Through the hollow middle of a robot joint run up to two 6 mm cables and a 2 mm fibre, and they must not touch the motor shaft that spins round them at up to 800 rpm. Design the lining that turns slowly with the joint's output. Distances are from the output face. At 14 mm the output has a ledge with a 14 mm opening, and from there to 24 mm a 17.06 mm bore. The motor shaft's 18 mm bore reaches from 28 to 126 mm. Beyond it the lining also carries a magnet ring, 16 mm in bore, from 131 to 137 mm, fixed by an M3 set screw; a sensor reads the joint's angle from it. Each machine has four joints, so 320 are needed a year.

Two 6 mm cables side by side need a little over 12 mm, so a 14 mm bore takes them and leaves room for the fibre beside them. It also matches the opening in the ledge. Outside, 17 mm fits the bonded seat and leaves 0.5 mm all round to the spinning shaft. The wall is then 1.5 mm. The 0.5 mm holds only if the tube stands straight, and the seat alone doesn't ensure that: its 0.06 mm of play over 10 mm lets the tube lean by about 0.6 mm at the shaft's far end, 102 mm beyond the seat, where it would rub. So a jig centred on the output must hold the free end within 0.2 mm of the axis until the adhesive has set.

I saw it from drawn tube of that size, 124 mm long, from the ledge at 14 mm to 138 mm, and turn down only the last 7 mm, to 15.96 mm for the magnet ring. The small step shows where the ring belongs; the set screw holds it. About 1 mm of wall remains there, enough for a ring that carries no load, but not for a fully tightened screw: at the usual 0.9 N m its 2 mm point presses with about 1500 N and would punch through. Tighten it to 0.1 N m, about 170 N, and secure it with thread locker. Aluminium is not magnetic and leaves the ring's field alone. The ends and the step are chamfered by 0.4 mm outside for easy assembly; 0.12 mm of the step's face stays flat. At the bore's mouth at 138 mm the cables twist and rub as the joint turns, and a sharp edge would cut into their sheaths, so it is rounded by 0.3 mm; 0.28 mm of the end face stays flat between the rounding and the chamfer. No finish is needed inside the joint.

The model, in CadQuery:

```python
"""Cable tube."""

import cadquery as cq

CABLE_TUBE_D, CABLE_TUBE_BORE, CABLE_TUBE_SEAT, CABLE_TUBE_Z = 17, 14, 16, (14, 138)
ENCODER_Z = ((122.5, 126.5), (131, 137))


def make_cable_tube():
    edge, mouth = 0.4, 0.3
    bore, r, seat = CABLE_TUBE_BORE / 2, CABLE_TUBE_D / 2, (CABLE_TUBE_SEAT - 0.04) / 2
    start, end = CABLE_TUBE_Z
    step = ENCODER_Z[1][0]
    return (
        cq.Workplane("XZ")
        .moveTo(bore, start)
        .lineTo(r - edge, start)
        .lineTo(r, start + edge)
        .lineTo(r, step - edge)
        .lineTo(r - edge, step)
        .lineTo(seat, step)
        .lineTo(seat, end - edge)
        .lineTo(seat - edge, end)
        .lineTo(bore + mouth, end)
        .tangentArcPoint((bore, end - mouth), relative=False)  # rounded, because the cables twist and rub there
        .close()
        .revolve(360, (0, 0, 0), (0, 1, 0))
    )


result = make_cable_tube()
```
